Rear cover of a robot joint, over its circuit board and wiring. Heights run along the joint's axis from a fixed datum.

- Housing: barrel 149 mm outside. Its rim slants at 18 degrees and crosses the axis at 53 mm.
- A seal leaves 0.8 mm between rim and cap.
- Four M3 threads at radius 67.5, 45 degrees from the slant's direction, starting 1.5 mm below the rim and reachable from behind.
- Wires over the board reach 50 mm high within a radius of 52.
- Nothing above 100 mm.
- People work beside it: no hard edges. It takes knocks and is removed for repairs.
- 600 a year.

ABS takes knocks, insulates and gives a clean surface straight from the mould. The cap is a shell with 2.5 mm walls, continuing the barrel.

The top is 79 mm high on the axis and slopes by 10 degrees, reaching about 89 mm on the high side. Inside, that leaves about 17 mm over the wires even on the low side. A radius of about 15 mm runs round the top, where a person would touch it.

The screws sit in wells that run down inside the cap. Each head rests 5 mm above the rim, so an M3 x 12 gets 5.5 mm of thread, and only a short length of plastic is clamped. The wells' walls are about 2 mm thick. The wells' mouths cut through the rounding at the top. Left plain, they would miss the need for no hard edges, with a sharp edge of about 37 degrees on their outer side, so all four are rounded by 1 mm. That lowers the outer lip by about 2.5 mm, and it still stands over 1 mm above the screw's head.

Walls and wells all draft 1 degree along the joint's axis. The mould can therefore open in one direction, parting along the slanted seam, without slides.

The part in CadQuery (millimetres):

```python
"""Large cap."""

import math
import cadquery as cq

CLEAR = {2.5: 2.9, 3: 3.4, 4: 4.5, 5: 5.5, 6: 6.6, 8: 9, 10: 11}


def sin(a):
    return math.sin(math.radians(a))


def cos(a):
    return math.cos(math.radians(a))


def tan(a):
    return math.tan(math.radians(a))


def circle(r, count, start=0):
    return [(r * cos(start + 360 * k / count), r * sin(start + 360 * k / count)) for k in range(count)]


class Size:
    """A joint size. z runs along the axis toward the cap, from where the neck's axis (x) crosses it."""

    def __init__(self, r, seam, top, cap_screws):
        self.r = r  # barrel
        self.seam = seam  # height of the cap's seam on the axis
        self.top = top  # and of the cap
        self.cap_screws = cap_screws  # count, first angle


LARGE = Size(74.5, 53, 79, (4, 45))
SEAM_TILT, CAP_TILT, CAP_T, CAP_DRAFT, CAP_ROUND, CAP_BOSS_IN, CAP_BOSS_R, CAP_GRIP = 18, 10, 2.5, 1, 0.2, 7, 4.5, 5
GASKET_GAP = 0.8
CAP_MOUTH_R = 1  # people touch the wells' mouths


def above(height, tilt, lift=0.0):
    """The space over a slanted plane that crosses the axis at height."""
    plane = cq.Plane(origin=(0, 0, height), xDir=(cos(tilt), 0, sin(tilt)), normal=(-sin(tilt), 0, cos(tilt)))
    return cq.Workplane(plane).workplane(offset=lift).rect(400, 400).extrude(200)


def cap_bosses(s):
    return circle(s.r - CAP_BOSS_IN, *s.cap_screws)


def seam_height(s, x):
    return s.seam + x * tan(SEAM_TILT)


def cap_dome(s, wall=0.0):
    """The solid under the cap's outer face, or with wall under its inner one; it reaches below the seam."""
    low = seam_height(s, -s.r) - 5
    return (
        cq.Workplane("XZ")
        .polyline([(0, low), (s.r - wall + 5 * tan(CAP_DRAFT), low), (s.r - wall - (2 * s.r - low - 5) * tan(CAP_DRAFT), 2 * s.r), (0, 2 * s.r)])
        .close()
        .revolve(360, (0, 0, 0), (0, 1, 0))
        .cut(above(s.top, CAP_TILT, -wall))
        .faces(">Z")
        .edges()
        .fillet(s.r * CAP_ROUND - wall)
    )


def cap_seats(s):
    return [(x, y, seam_height(s, x) + CAP_GRIP) for x, y in cap_bosses(s)]


def cap_room(s):
    boss = cq.Solid.makeCone(CAP_BOSS_R + 0.4, CAP_BOSS_R + 0.4 + 70 * tan(1), 70, cq.Vector(0, 0, -10))
    bosses = cq.Workplane("XY").pushPoints(cap_seats(s)).eachpoint(lambda place: boss.moved(place))
    return cap_dome(s, CAP_T).cut(bosses)


def cap_wells(s):
    """The screws' wells and holes."""
    head = cq.Solid.makeCone(3, 3 + 70 * tan(1), 70)
    hole = cq.Solid.makeCone(CLEAR[3] / 2, CLEAR[3] / 2 + 8 * tan(1), 8, cq.Vector(0, 0, -8))
    well = cq.Workplane(obj=head).union(cq.Workplane(obj=hole)).val()
    return cq.Workplane("XY").pushPoints(cap_seats(s)).eachpoint(lambda place: well.moved(place))


def is_mouth(s, edge):
    """The wells' outer edges: the only curved ones above the screws' seats."""
    if edge.geomType() == "LINE":
        return False
    p = edge.positionAt(0.5)
    return any(math.hypot(p.x - x, p.y - y) < CAP_BOSS_R and p.z - z > 1 for x, y, z in cap_seats(s))


s = LARGE

cap = (
    cap_dome(s)
    .cut(cap_room(s))
    .intersect(above(s.seam, SEAM_TILT, GASKET_GAP))
    .cut(cap_wells(s))
    .edges()
    .filter(lambda edge: is_mouth(s, edge))
    .fillet(CAP_MOUTH_R)
)

result = cap
```
